- Holds a hard-cased battery upright against a flat panel in a tilting robot. Two are used, one above the other.
- The battery is 62 mm wide, 16 mm deep and weighs 0.245 kg. Its upright edges are rounded to 3 mm. It stands on a floor and must slide out upward by hand with the strap in place.
- Panel: 2 mm sheet with 3.4 mm holes, 44.5 mm either side of the battery's middle.
- A circuit board's edge is 20 mm in front of the panel.
- Other fixings on the panel begin 62 mm from the middle.
- The robot tilts from 9° nose down to 30° nose up and jolts over rubble.
- 40 a year.

The battery has to slide, so the strap is a rigid loop and not a clamp. Inside it is 63 mm wide and 16.5 mm deep: half a millimetre of play at each side and in depth.

I cut a 12 mm wide strip from 2 mm 5052 and fold it four times into a hat shape. Its front face is then 18.5 mm from the panel, 1.5 mm short of the circuit board. The feet reach 49.5 mm from the middle, clear of the neighbouring fixings, and each has one 3.4 mm hole for an M3 screw.

All bends have a 2 mm inner radius, so one tool makes them. The feet are folded first, while the strip is still flat enough to reach into the brake. Black anodising follows. The load is a few newtons, so stiffness in handling decides the thickness, not stress.

The part in build123d (millimetres):

```python
"""Battery strap, laid on its feet: the panel's face is z = 0, the battery's middle is y = 0, and x points up. Left is as seen from the front."""

import math
from collections import namedtuple
from build123d import *

SIDES = (-1, 1)  # right, left
X, Y, Z = Vector(1, 0, 0), Vector(0, 1, 0), Vector(0, 0, 1)
ON_BASE = (Align.CENTER, Align.CENTER, Align.MIN)
COARSE = {2: 0.4, 2.5: 0.45, 3: 0.5, 4: 0.7, 5: 0.8, 6: 1}
CLEAR = {2: 2.4, 2.5: 2.9, 3: 3.4, 4: 4.5, 5: 5.5}
SINK_D = 6.8
SHEET = 2
BEND_R = 2
FOLD = SHEET + BEND_R
BATTERY_SIZE = (16, 62, 124)  # depth, width, height
STRAP_WIDTH = 12
STRAP_FOOT = 16
STRAP_PLAY = 0.5
STRAP_SIDE = BATTERY_SIZE[1] / 2 + STRAP_PLAY
STRAP_SCREW_Y = STRAP_SIDE + 13
Drilled = namedtuple("Drilled", "at along d depth kind", defaults=["plain"])  # kind: plain, clinch, reamed, sunk, tapped, blind


def outline(corners):
    """A face through corners (x, y), or (x, y, radius) where they are rounded."""
    points, spans = [Vector(c[0], c[1]) for c in corners], []
    for k, corner in enumerate(corners):
        here = points[k]
        if len(corner) == 2:
            spans.append((here, here))
            continue
        back, on = (points[k - 1] - here).normalized(), (points[(k + 1) % len(points)] - here).normalized()
        half = math.acos(back.dot(on)) / 2
        reach, rise = corner[2] / math.tan(half), corner[2] / math.sin(half) - corner[2]
        spans.append((here + back * reach, here + (back + on).normalized() * rise, here + on * reach))
    edges = []
    for span, after in zip(spans, spans[1:] + spans[:1]):
        if len(span) == 3:
            edges.append(Edge.make_three_point_arc(*span))
        if (after[0] - span[-1]).length > 1e-6:
            edges.append(Edge.make_line(span[-1], after[0]))
    return Face(Wire(edges))


def box_outline(x0, x1, y0, y1, radius=0):
    return [(x, y, radius) if radius else (x, y) for x, y in ((x0, y0), (x1, y0), (x1, y1), (x0, y1))]


def plate(corners, plane, thickness, mode=Mode.ADD):
    extrude(plane * outline(corners), amount=thickness, dir=plane.z_dir, mode=mode)


def at_y(y):
    """The sketch plane (x, z) at y; it extrudes toward -y."""
    return Plane.XZ.offset(-y)


def fold(centre, along, first, second, thickness=SHEET, radius=BEND_R):
    """A right-angle bend about the line from centre along a vector, between two radial directions."""
    with BuildSketch(Plane(centre, x_dir=first, z_dir=first.cross(second))) as section:
        Circle(radius + thickness)
        Circle(radius, mode=Mode.SUBTRACT)
        Rectangle(2 * (radius + thickness), 2 * (radius + thickness), align=Align.MIN, mode=Mode.INTERSECT)
    extrude(section.sketch, amount=along.length, dir=along.normalized())


def core_depth(hole):
    """A blind thread is drilled three pitches deeper than it is tapped."""
    return hole.depth + 3 * COARSE[hole.d]


def drill(holes):
    for hole in holes:
        with Locations(Plane(hole.at, z_dir=hole.along)):
            Cylinder(hole.d / 2, hole.depth, align=ON_BASE, mode=Mode.SUBTRACT)
            if hole.kind == "blind":
                Cylinder((hole.d - COARSE[hole.d]) / 2, core_depth(hole), align=ON_BASE, mode=Mode.SUBTRACT)
            if hole.kind == "sunk":
                Cone(SINK_D / 2, 0, SINK_D / 2, align=ON_BASE, mode=Mode.SUBTRACT)


def down(points, top, d, depth, kind="plain"):
    return [Drilled((x, y, top), -Z, d, depth, kind) for x, y in points]


STRAP_TOP = BATTERY_SIZE[0] + STRAP_PLAY
STRAP_HOLES = down([(0, side * STRAP_SCREW_Y) for side in SIDES], SHEET, CLEAR[3], SHEET)

top, half = STRAP_TOP, STRAP_WIDTH / 2
with BuildPart() as strap:
    plate(box_outline(-half, half, BEND_R - STRAP_SIDE, STRAP_SIDE - BEND_R), Plane.XY.offset(top), SHEET)
    for side in SIDES:
        heel, toe = side * (STRAP_SIDE + FOLD), side * (STRAP_SIDE + SHEET + STRAP_FOOT)
        fold((-half, side * (STRAP_SIDE - BEND_R), top - BEND_R), X * STRAP_WIDTH, side * Y, Z)
        plate(box_outline(-half, half, FOLD, top - BEND_R), at_y(side * STRAP_SIDE + SHEET * (side > 0)), SHEET)
        fold((-half, heel, FOLD), X * STRAP_WIDTH, -side * Y, -Z)
        plate([(-half, heel), (-half, toe, 3), (half, toe, 3), (half, heel)], Plane.XY, SHEET)
    drill(STRAP_HOLES)

result = strap.part
```
